A toy steers itself by letting its driven wheels swivel freely, any number of turns, about an upright shaft. You design the housing that carries the wheels. Datum: the shaft's axis, z from the floor, in mm.

- Shaft: 2 thick, turning at 392 rpm, down to z 13.6. On its end sits a pinion, 7.4 across, from z 12.8 to 17.6.
- Wheel axle: 2 thick, at z 10, reaching y ±10.5. The wheels are 20 in diameter, from y ±4.1 out to ±7.9; their hubs end at y ±8.1. A ring of gear teeth on the left wheel's inner face, about 14 across, meshes with the pinion and reaches in to y 2.6. The set goes in from below.
- Well in the toy's belly: 32 wide, ceiling at z 22.5, with a bore of 5.8 above it up to z 28.3, chamfered to 6.4 at the ceiling.
- A cover closes the housing at z 3.8 and needs two screws. Their heads sit in cups of the cover that rise to z 6.5, and two tongues on it hold the axle up in its seats.

It carries 1.7 N in normal running and up to 25 N when a child leans on the toy. Only 8.5 mN m is there to swing it, so friction matters. 200,000 a year.

Friction decides the shape. At 1.7 N and a coefficient of 0.3, a housing that rubbed on the ceiling at its 15 mm rim would eat 7.7 of the 8.5 mN m. So only a pad of 8 mm diameter touches, 0.9 mm above the roof, and costs about 2 mN m. Under 25 N its ring of 18 mm² sees about 1.4 MPa.

I mould the housing in nylon, which slides well on the steel shaft. It is a cup of 30 mm diameter with 1 mm walls, open below. It turns on the shaft itself, in a bore 10.5 mm long that runs from a 5 mm stem down to a boss just over the pinion. The stem stays clear of the bore in the belly. The shaft's drag turns the cage the same way as the pinion does, so it helps.

Two ribs, 1.4 mm thick, take the axle in slots that open downward, 0.2 mm outside the hubs. Screw bosses stand fore and aft at 10.2 mm, between the wheels' planes.

The part in CadQuery (millimetres):

```python
"""Cage. It swivels on the upright shaft, whose drag turns it the same way as the pinion does, and carries the toy on a small pad."""

import math
import cadquery as cq

WALL = 1
SEAT = 1.3
PILOT_D = 1.8
BOSS_D = 4.4
SEAM_Z = 28.5
BORE_D = 2.15
PLAY = 0.2  # of a moulding that runs in another
LEAD_IN = 0.3  # chamfer of bores, pins and pegs
CAGE_R = 15
CAGE_Z0 = 3.8
CAGE_Z1 = 21.6
STEM_D = 5
PAD_D = 8
WELL_Z = CAGE_Z1 + 0.9
WHEEL_D = 20
WHEEL_W = 3.8
WHEEL_Y = 6
WHEEL_HUB_L = WHEEL_Y + WHEEL_W / 2 + PLAY
AXLE_Z = WHEEL_D / 2
CAGE_RIB_Y, CAGE_RIB_T, CAGE_SCREW_X, CAGE_SCREW_Z = WHEEL_HUB_L + PLAY, 1.4, 10.2, 5.2
BORE_FLOOR = 0.8  # of the pinion's blind bore, under the shaft's end
SHAFT_Z = 13.6
CAGE_PINION_Z, CAGE_PINION_W = SHAFT_Z - BORE_FLOOR, 4.8


def cone(x, y, z0, z1, d, draft=0.6):
    """A round post or hole of diameter d at z0 that narrows toward z1, or widens if draft is negative."""
    tip = d - 2 * abs(z1 - z0) * math.tan(math.radians(draft))
    return cq.Solid.makeCone(d / 2, tip / 2, abs(z1 - z0), cq.Vector(x, y, z0), cq.Vector(0, 0, z1 - z0))


def pilot(x, y, z0, z1):
    """The cored hole for a tapping screw that enters at z0."""
    return cone(x, y, z0, z1, PILOT_D)


def u_slot(width, reach, z):
    """A cutter for a slot with a round end about the height z that opens downward by reach."""
    mouth = width / 2 + 0.015 * reach
    return (
        cq.Workplane("XZ", origin=(0, 0, z))
        .moveTo(-mouth, -reach)
        .lineTo(mouth, -reach)
        .lineTo(width / 2, 0)
        .threePointArc((0, width / 2), (-width / 2, 0))
        .close()
        .extrude(-20)
    )


ceiling = CAGE_Z1 - WALL
stem_top = SEAM_Z - 0.2

cage = (
    cq.Workplane(obj=cone(0, 0, CAGE_Z0, CAGE_Z1, 2 * CAGE_R))
    .cut(cq.Workplane(obj=cone(0, 0, CAGE_Z0, ceiling, 2 * (CAGE_R - WALL))))
)

# pad and stem
pad = cq.Workplane("XY", origin=(0, 0, CAGE_Z1)).circle(PAD_D / 2).extrude(WELL_Z - 0.03 - CAGE_Z1)
cage = (
    cage.union(pad)
    .union(cq.Workplane(obj=cone(0, 0, CAGE_Z1, stem_top, STEM_D)))
    .union(cq.Workplane(obj=cone(0, 0, ceiling, CAGE_PINION_Z + CAGE_PINION_W + PLAY, STEM_D)))
)

# ribs with slots for the axle
rib_plane = cq.Plane(
    origin=(0, CAGE_RIB_Y + CAGE_RIB_T / 2, ceiling + 0.1), xDir=(1, 0, 0), normal=(0, 0, -1)
)
rib = (
    cq.Workplane(rib_plane)
    .rect(10, CAGE_RIB_T + 0.2)
    .extrude(ceiling + 0.1 - CAGE_Z0, taper=0.6)
    .cut(u_slot(BORE_D, 7, AXLE_Z - 0.05))
)
cage = cage.union(rib).union(rib.mirror("XZ"))

# screw bosses
for x in (CAGE_SCREW_X, -CAGE_SCREW_X):
    boss = cone(x, 0, CAGE_SCREW_Z + SEAT, ceiling + 0.1, BOSS_D - 0.1, -0.6)
    hole = pilot(x, 0, CAGE_SCREW_Z + SEAT, ceiling - 0.5)
    cage = cage.union(cq.Workplane(obj=boss)).cut(cq.Workplane(obj=hole))

# bore for the shaft, and the chamfers of bore and stem
cage = (
    cage.cut(cq.Workplane("XY").circle(BORE_D / 2).extrude(SEAM_Z))
    .faces(">Z")
    .edges()
    .chamfer(LEAD_IN)
)

result = cage
```
